Design the nose strip of a drone's starboard outer wing panel. It gives the wing its front profile and joins the upper and lower skins, so that the panel resists twisting.

The section is NACA 3414. At the inboard end the chord is 380 mm; 996 mm further out it is 260 mm, with the nose 75 mm further aft and 12 mm higher. The skins are of 1 mm plywood, lie outside this section and begin at 1.2 % of the chord. The ribs start 10.8 mm behind the section's nose inboard and 9.3 mm outboard. The strip has to hold both skins and meet all the plywood ribs. It meets grit and insects at up to 25 m/s, in sun and rain. Quantity is 20 a year.

The skins cannot be bent round so tight a nose, so a solid strip takes over there. Spruce is light, glues well to wooden skins and ribs, and is straight-grained over the whole 998 mm. It is routed to shape and painted.

The front stands 1 mm proud of the bare section, flush with the outside of the skins, and ends in a lip that their front edges butt against. Airflow and grit therefore never meet an open plywood edge.

Behind the lip a 2.5 mm wide relief leaves at least 1 mm under each skin's edge, where squeezed-out glue can go. The next 4.5 mm is the glue seat, cut 0.1 mm under the skin for the glue line. The back is flat, 7 mm behind the lip, and the ribs butt against it. The strip tapers with the chord, from about 24 mm high inboard to under 19 mm at the tip.

The part in CadQuery (millimetres):

```python
"""Starboard leading edge.

The origin lies on the lip's line at the inboard end, 3.8 mm behind the section's nose. The strip runs outboard along -X, and +Y points aft.
"""

import math
import cadquery as cq

BOND = 0.1
WING_FOIL, SKIN = (0.14, 0.03), 1
SKIN_START = 0.012  # share of the chord at which a skin begins
EDGE_RELIEF = 2.5
EDGE_SEAT = 7
JOINT_X = 465
TIP_X = 1462
CHORD, TIP_CHORD, TIP_SWEEP, TIP_RISE = 380, 260, 75, 12


def ordinate(foil, u, side):
    """Height of a four-digit NACA section at u of its chord."""
    thick, camber = foil
    half = 5 * thick * (0.2969 * math.sqrt(u) - 0.126 * u - 0.3516 * u ** 2 + 0.2843 * u ** 3 - 0.1036 * u ** 4)
    return camber * (u * (0.8 - u) / 0.16 if u < 0.4 else (1 - u) * (0.2 + u) / 0.36) + side * half


def foil_point(foil, chord, side, u, off=0.0):
    """The point that lies off outside the bare aerofoil at u of its chord."""
    def curve(s):
        return cq.Vector(chord * s * s, chord * ordinate(foil, s * s, side), 0)

    s = math.sqrt(u)
    tangent = (curve(s) - curve(s - 1e-6)).normalized() if u else cq.Vector(0, side, 0)
    point = curve(s) + cq.Vector(-tangent.y, tangent.x, 0) * (side * off)
    return point.x, point.y


def foil_edge(foil, chord, side, off=0.0, upto=1.0):
    """Points along one side of a section from the nose aft."""
    return [foil_point(foil, chord, side, (math.sqrt(upto) * k / 20) ** 2, off) for k in range(21)]


def planform(x):
    """Leading edge, rise and chord of the wing at x."""
    t = max(x - JOINT_X, 0) / (TIP_X - JOINT_X)
    return TIP_SWEEP * t, TIP_RISE * t, CHORD + (TIP_CHORD - CHORD) * t


# an end: x, leading edge, rise, chord
PANEL_ENDS = [(x, *planform(x)) for x in (JOINT_X + 0.8, TIP_X - BOND)]


def panel_loft(off, upto):
    """The front of the panel, off outside the bare aerofoil."""
    steps = list(range(21))
    wires = []
    for x, nose, rise, chord in PANEL_ENDS:
        upper, lower = (foil_edge(WING_FOIL, chord, side, off, upto) for side in (1, -1))
        wires.append(
            cq.Workplane("YZ", origin=(x, nose, rise))
            .spline(lower, parameters=steps)
            .lineTo(*upper[-1])
            .spline(upper[::-1], parameters=steps)
            .close()
            .val()
        )
    return cq.Solid.makeLoft(wires, True)


def lip_line():
    """The frame of the leading edge, with X along the lip that the skins butt against, and its length."""
    a, b = (cq.Vector(x, nose + SKIN_START * chord - 0.8 * SKIN, rise) for x, nose, rise, chord in PANEL_ENDS)
    run = b - a
    return cq.Plane(a, run, run.cross(cq.Vector(0, 0, 1)).cross(run)), run.Length


def neck_heights(side):
    """Where the relief behind the leading edge's lip has its floor, at both ends."""
    return [chord * ordinate(WING_FOIL, SKIN_START, side) - side * SKIN for *_, chord in PANEL_ENDS]


def leading_edge():
    """A spruce nose with a rebate for each skin, which closes the torsion box"""
    lip, length = lip_line()
    trim = EDGE_SEAT * lip.xDir.y
    ends = trim, length - trim
    (low_a, low_b), (high_a, high_b) = neck_heights(-1), neck_heights(1)

    def part_of(off, ys):
        block = (
            cq.Workplane("XY")
            .box(ends[1] - ends[0], ys[1] - ys[0], 80, centered=False)
            .translate((ends[0], ys[0], -40))
        )
        loft = panel_loft(off, 0.1).moved(cq.Location(lip).inverse)
        return cq.Workplane(obj=loft).intersect(block)

    neck = (
        cq.Workplane("XZ")
        .polyline([(ends[0], low_a), (ends[1], low_b), (ends[1], high_b), (ends[0], high_a)])
        .close()
        .extrude(-EDGE_RELIEF)
    )
    return part_of(SKIN, (-20, 0)).union(neck).union(part_of(-BOND, (EDGE_RELIEF, EDGE_SEAT)))


result = leading_edge().mirror("YZ")
```
